- Turned 90° by a load port's key, it moves two latch arms in a wafer pod's door.
- Datum: the cam's axis, and the door housing's floor. Directions are for the right-hand cam, latched, seen from outside. It opens clockwise.
- Key: upright socket 5.3 x 14 (SEMI E62), at most 1.7 N m.
- Arms: one follower above and one below, 7 mm across, move from 29 to 22 mm off the axis. Each may need 40 N. Arms end 6.8 above the floor, followers 10.3 with a 0.7 mm chamfer, the cover starts at 10.5.
- Pivot ring on the floor: 22.4 bore, 3 high, 2 thick. It has a gap toward the door's edge, whose end faces lie 1.5 mm outside the radii at 45° up and down; these must stop the cam.
- An over-centre spring has a 4.2 mm eye, 0.2 to 7.1 above the floor. It acts 17.5 from the axis, 45° below the line to the door's middle.
- Arm loads must not turn the cam back.
- Ribs on the arms leave a 42 mm radius.
- No grease. 60,000 a year.

Two followers must move 7 mm in a quarter turn, within 1.7 N m and without grease. Conductive PEEK wears little when it runs dry, and injection moulding forms slots, hub and socket in one piece.

A 74 mm disc carries two slots, 7.2 mm wide for the 7 mm followers. All the travel happens in the middle 70° of the turn, on a cosine course. Its steepest part moves a follower 9.2 mm per radian, so without friction the key needs 2 x 40 x 9.2 = 740 N mm, or 0.74 N m. Dry slots need more. The follower is then 25.5 mm off the axis, where the slot's slope is 9.2 / 25.5 = 0.36. With a friction coefficient of 0.3 the key needs 2 x 40 x 25.5 x (0.36 + 0.3) / (1 - 0.36 x 0.3) = 1510 N mm, or 1.5 N m. That is within 1.7 N m, but only just: a coefficient of 0.36 uses it all up, and the 40 N must already include the arm's friction in its guides. Measure the torque on the first mouldings. For the last 10° at each end the slots run concentric with the axis, so a push from an arm has no leverage to turn the cam.

The disc is 2.4 mm thick. Rims beside the slots raise this to 3.0 mm, which stiffens the slots' edges. They give the followers no more height to bear on: the followers' chamfers start 9.6 mm above the floor, so 2.3 mm bears with or without rims.

The 22 mm hub narrows a little toward the floor, and turns in the ring with about 0.26 mm of play a side. A 3 mm lug on it swings in the ring's gap and stops the cam at 0° and 90°. A 4 mm crank pin with a pointed end finds the spring's eye.

CAD program (CadQuery, mm):

```python
"""Cam."""

from math import cos, pi, radians, sin, tan
import cadquery as cq

DRAFT = 1
PLAY = 0.2    # running clearance a side
FACE = 166
KEY_SLOT = (5.5, 16)
KEY_SOCKET = (5.3, 14)
KEY_TURN = 90
DOOR_T = 2.5
DOOR_BACK = 150.5
FLOOR, LID = DOOR_BACK + DOOR_T, FACE - DOOR_T
POST_D = 4
CAM_D, CAM_X, HUB_D, LOCKED_R, STROKE, FOLLOWER_D, DWELL = 74, 160.3, 22, 29, 7, 7, 10
SEAT_PLAY = 0.03
CRANK_R = 17.5
STOP_LUG = 3
CRANK = (-CRANK_R * cos(radians(KEY_TURN / 2)), -CRANK_R * sin(radians(KEY_TURN / 2)))


def across(x):
    """A workplane square to the cam's axis."""
    return cq.Workplane("YZ", origin=(x, 0, 0))


def rounded(width, height, radius):
    """A rectangle with rounded corners."""
    return cq.Sketch().rect(width, height).vertices().fillet(radius)


def cam_slots(width, first=-2, out=0):
    """Two slots along the followers' course. It dwells at both ends, where no arm can turn the cam back; the play lies on the idle side."""
    points = []
    for angle in range(first, KEY_TURN + 3, 2):
        share = min(max((angle - DWELL) / (KEY_TURN - 2 * DWELL), 0), 1)
        r = LOCKED_R + out - STROKE / 2 + (STROKE / 2 + PLAY / 2 - SEAT_PLAY) * cos(pi * share)
        points.append(cq.Vector(-r * sin(radians(angle)), r * cos(radians(angle)), 0))
    course = cq.Edge.makeSpline(points)

    def beside(share, turn):
        p, t, a = course.positionAt(share), course.tangentAt(share), radians(turn)
        return (
            p.x + (t.x * cos(a) - t.y * sin(a)) * width / 2,
            p.y + (t.x * sin(a) + t.y * cos(a)) * width / 2,
        )

    left = [beside(k / 30, 90) for k in range(31)]
    right = [beside(k / 30, -90) for k in range(31)]
    slot = (
        across(CAM_X)
        .moveTo(*left[0])
        .spline(left[1:], includeCurrent=True)
        .threePointArc(beside(1, 0), right[-1])
        .spline(right[-2::-1], includeCurrent=True)
        .threePointArc(beside(0, 180), left[0])
        .close()
        .extrude(LID - PLAY - CAM_X)
    )
    return slot.union(slot.rotate((0, 0, 0), (1, 0, 0), 180))


def make_cam():
    """Built about its own axis, x, which points out of the door; the housing's floor is at x = 153. A disc with two rimmed slots; a slit beside each leaves a springy strip, held at both ends."""
    top = LID - PLAY
    cam = (
        across(CAM_X).circle(CAM_D / 2).extrude(top - 0.6 - CAM_X)
        .union(across(CAM_X).circle(HUB_D / 2).extrude(top - CAM_X))
        .union(cam_slots(FOLLOWER_D + 4))
        .cut(cam_slots(FOLLOWER_D + PLAY))
        .cut(cam_slots(1.6, 48, FOLLOWER_D / 2 + 3.5))
    )

    # Hub, and the SEMI E62 socket for the key's head
    hub_h = CAM_X - FLOOR - PLAY
    lug = HUB_D / 2 + 2.5
    hub = across(CAM_X).circle(HUB_D / 2).extrude(-hub_h, taper=0.6)
    stop = (
        across(CAM_X)
        .transformed(rotate=(0, 0, KEY_TURN / 2))
        .center(lug / 2, 0)
        .rect(lug, STOP_LUG)
        .extrude(-hub_h, taper=0.6)
    )
    rib = across(FLOOR + PLAY).rect(KEY_SOCKET[0] + 4, HUB_D).extrude(hub_h, taper=-DRAFT)
    recess = across(FLOOR + PLAY).circle(HUB_D / 2 - 2).extrude(hub_h, taper=DRAFT).cut(rib)

    depth = top - FLOOR - 2
    grow = depth * tan(radians(0.6))
    socket = (
        across(FLOOR + 2)
        .placeSketch(
            rounded(*KEY_SOCKET, 0.5),
            rounded(KEY_SOCKET[0] + 2 * grow, KEY_SOCKET[1] + 2 * grow, 0.5 + grow)
            .moved(cq.Location(cq.Vector(0, 0, depth))),
        )
        .loft()
    )
    lead_in = (
        across(top)
        .placeSketch(rounded(KEY_SLOT[0] + 1.2, KEY_SLOT[1], 1.5))
        .extrude(-1, taper=35)
    )
    cam = cam.union(hub).union(stop).cut(recess).cut(socket).cut(lead_in)

    # Crank pin, pointed to find the spring's eye, and cored from the front
    r, long = POST_D / 2, CAM_X - FLOOR - 0.5
    pin = (
        cq.Workplane("XY", origin=(CAM_X, *CRANK))
        .polyline([(0, 0), (0, r), (1.5 - long, r - 0.06), (-long, r - 1), (-long, 0)])
        .close()
        .revolve(360, (0, 0, 0), (1, 0, 0))
    )
    core = across(top).center(*CRANK).circle(r).extrude(-1.6)
    return cam.union(pin).cut(core)


result = make_cam()
```
